A flat belt needs a surface to slide on between its two end rollers, and the conveyor's side rails need something to be screwed to. Datum: the axis of the front-end roller; x runs back along the belt.
- Rollers: 20 mm across, axes 643 mm apart. The belt is 150 mm wide and runs level with their tops.
- The return run passes level with their undersides.
- The two side rails stand 154 mm apart.
- M5 screws come through each rail at roller-axis height, at x = 32, 79, 134, 194, 254, 297, 365, 383, 460, 478 and 602 mm. They reach up to 12 mm past the rail's inner face.
- Load: 50 N of parts, moving at up to 12 m/min, for whole shifts.
- Five a year.

The bed is both slide and backbone, so it is a solid plate: 6061-T6, 15 mm thick, milled to a width of 154 mm so that it sets the distance between the rails. A folded sheet would carry 50 N too, but it has no depth for threads in its edges.

Its top is level with the rollers' tops. The underside stays 5 mm above the return run. At 619 mm long, it ends 2 mm short of each roller, and its edge is rounded over 1 mm more, so the belt runs unsupported for only 13 mm before it meets the roller's top.

Each edge has eleven M5 threads, 14 mm deep for screws that reach 12. They lie at roller-axis height, 10 mm below the top, which leaves 2.5 mm of metal under each hole.

Hard anodising gives the belt a wear-resistant surface to slide on.

The top edges at the two ends are rounded to 1 mm before anodising. The screws' play in the rails can leave the bed a few tenths of a millimetre above a roller, and a square edge would then scrape the belt.

The model, in CadQuery:

```python
"""Long bed. The origin is on the front-end (nose) roller's axis, in the middle of the belt's width; x runs forward here, so the brief's distances are negative."""

import cadquery as cq

TAIL = -221
NOSE = 422
LEGS = (125, 343)
SCREWS = (-180, 390)
BED_W = 154
BED_T = 15
ROLLER_D = 20
DRUM_BACK = 164
DRIVE_PLATE_HOLES = (-90, -30, 30)
BLOCK_X = (-47, 48)
BLOCK_HOLES = (-9, 9)


def bed_holes():
    """Where screws pass through a side rail into the bed, from the nose roller."""
    fittings = [x + dx for x in BLOCK_X for dx in BLOCK_HOLES]
    return [x - NOSE for x in (*SCREWS, *LEGS, *fittings)] + [x - DRUM_BACK for x in DRIVE_PLATE_HOLES]


clear = ROLLER_D / 2 + 2
length = NOSE - TAIL - 2 * clear

bed = (
    cq.Workplane("XY", origin=(-clear - length / 2, 0, ROLLER_D / 2 - BED_T))
    .box(length, BED_W, BED_T, centered=(True, True, False))
    .edges("|Y and >Z")
    .fillet(1)  # the belt runs over these two edges
)

holes = (
    cq.Workplane("XZ", origin=(0, -BED_W / 2, 0))
    .pushPoints([(x, 0) for x in bed_holes()])
    .circle(5 / 2)
    .extrude(-14)
)

result = bed.cut(holes).cut(holes.mirror("XZ"))
```
